The base of an indoor delivery robot needs a wall that keeps mop water and feet away from its wheels and wiring, 200 a year. Measured from the robot's centre and the underside of its 5 mm base plate, the plate's outline is two half circles of 227.8 mm radius, centred 110 mm ahead and 25 mm behind, and the straight sides between them are cut away by wheel notches, 146 mm long and centred 40 mm ahead; the outer shell's hem hangs 75 mm up, and the wall must reach up behind it. Seen from the front half circle's centre, sensors look out over 22 degrees to either side of straight ahead, through a cover held from outside by M4 screws at 25 degrees, 17 and 57 mm up, while a charging socket with an M16 thread sits at the rear centre, 40 mm up, and an M5 screw with an 8.5 mm head must be reached through each side, 40 mm ahead and 45 mm up.

The wall follows a rounded outline and stays open at the front, so a single strip of 2 mm mild steel can be laser-cut flat, about 1,525 mm long, and rolled without a closing seam. Its inside radius is 228 mm, 0.2 mm more than the plate's, and it is welded on there, along the round ends; past each wheel notch it runs free for 146 mm. At 90 mm high it ends 15 mm above the hem's edge.

The gap spans 23 degrees to either side. That clears the sensors' view by 1 degree and leaves 2 degrees, or 8 mm, between the cover's screws and the strip's ends. An M4 thread would get under three turns in 2 mm sheet, so the four holes are 5.4 mm, for clinch nuts.

The socket gets a 16.5 mm hole. The side ports are 25 mm, which passes the screw on its key with room to see it, and a standard snap-in plug shuts them.

CAD program (CadQuery, mm):

```python
"""Plinth."""

import math

import cadquery as cq

SIDES = (1, -1)
CLINCH = {3: (4.2, 6.3, 1.5), 4: (5.4, 7.9, 2)}
PAN_Z = 30
PAN_R = 228
PAN_ENDS = {-1: -110, 1: 25}  # the pan is the base plate; y of the centres of its round front and back
PAN_STRAIGHT = PAN_ENDS[1] - PAN_ENDS[-1]
PAN_Y = (PAN_ENDS[1] + PAN_ENDS[-1]) / 2
PLINTH_T, PLINTH_H, PLINTH_GAP = 2, 90, 23  # the gap's half angle at the front
COVER_SCREW_ANGLE = 25
COVER_SCREW_Z = (17, 57)
SOCKET_Z, SOCKET_HOLE = 40, 16.5  # GX16 charging socket
WHEEL_PORT = 25
WHEEL_D = 150
AXLE_Y, AXLE_Z = -40, WHEEL_D / 2  # the wheels' axle; AXLE_Z and PAN_Z are heights above the floor


def facing(point, way):
    """A plane whose normal points that way."""
    return cq.Plane(origin=point, xDir=(0, 0, 1), normal=way)


def sector(radius, half_angle):
    """A wedge about -y."""
    a = math.radians(half_angle)
    x, y = 2 * radius * math.sin(a), -2 * radius * math.cos(a)
    return [(0, 0), (-x, y), (x, y)]


def on_plinth(angle, radius, z, end=-1):
    """A plane on the pan's round front (-1) or back (1), looking outward."""
    a = math.radians(angle)
    x, y = math.sin(a), end * math.cos(a)
    return facing((radius * x, PAN_ENDS[end] + radius * y, z), (x, y, 0))


def cover_screws(radius):
    return [on_plinth(side * COVER_SCREW_ANGLE, radius, z) for side in SIDES for z in COVER_SCREW_Z]


def wheel_ports():
    return [facing((side * (PAN_R + PLINTH_T), AXLE_Y, AXLE_Z - PAN_Z), (side, 0, 0)) for side in SIDES]


def slot(radius):
    return (
        cq.Workplane("XY", origin=(0, PAN_Y, 0))
        .slot2D(PAN_STRAIGHT + 2 * radius, 2 * radius, 90)
        .extrude(PLINTH_H)
    )


gap = (
    cq.Workplane("XY", origin=(0, PAN_ENDS[-1], 0))
    .polyline(sector(PAN_R, PLINTH_GAP))
    .close()
    .extrude(PLINTH_H)
)
plinth = slot(PAN_R + PLINTH_T).cut(slot(PAN_R)).cut(gap)

for d, places in (
    (CLINCH[4][0], cover_screws(PAN_R)),
    (SOCKET_HOLE, [on_plinth(0, PAN_R, SOCKET_Z, 1)]),
    (WHEEL_PORT, wheel_ports()),
):
    for place in places:
        plinth = plinth.cut(cq.Workplane(place).circle(d / 2).extrude(5, both=True))

result = plinth
```
